The driven wheels of a small walking toy need a tread that grips wood, tile and laminate. It goes on a plastic rim 22 mm across and 6 mm wide, with a 24 mm flange on one side and nothing on the other. The wheel's axis is 14 mm above the floor. Each wheel carries up to 4.4 N and is driven with 33 mN m, or 106 mN m when a child holds it still. The tread must stay on the rim without glue, and be pushed on by hand in assembly. Two per toy make 120,000 a year.

Grip on the floor and grip on the rim both call for a soft, stretchy ring, so this is moulded in TPE. The axle height fixes the outside at 28 mm, and the rim's seat fixes the width at 6 mm. But the ring grows by about 0.5 mm as it stretches over the rim, so it is moulded 27.5 mm across. Moulded at 28 mm, it would stand at about 28.5 mm and lift the axle by 0.25 mm.

The bore is 21.34 mm, 3% under the rim. The outside stretches less than the bore, so the mean stretch is about 2.4%. With a stiffness of about 5 MPa, the ring pulls with 0.024 × 5 × 18 mm² = 2.2 N. At a friction of 0.5 it then holds 2π × 2.2 × 0.5 × 11 = 76 mN m on the rim. The floor can pass only 4.4 × 0.8 × 14 = 49 mN m, so the tread skids before the tyre creeps. In a hand-held jam the drive's 106 mN m is more than the rim holds, so the tyre slips on it; a little slip there does no harm. These figures are estimates to be tested.

The outer edges are rounded by 0.8 mm. The gate sits on a side wall, which keeps the tread free of a mark.

CAD program (CadQuery, mm):

```python
"""Tyre."""

import cadquery as cq

STRETCH = 0.97  # a tyre's bore, as a share of its rim
TYRE_D = 27.5  # as moulded; it grows to 28 on the rim
TYRE_EDGE = 0.8
RIM_D = 22
WHEEL_X = (-9, -2)

w = WHEEL_X[1] - WHEEL_X[0] - 1
tyre = (
    cq.Workplane("XY")
    .circle(TYRE_D / 2)
    .extrude(w)
    .edges("%CIRCLE")
    .fillet(TYRE_EDGE)
    .faces(">Z")
    .workplane()
    .hole(STRETCH * RIM_D)
)

result = tyre
```
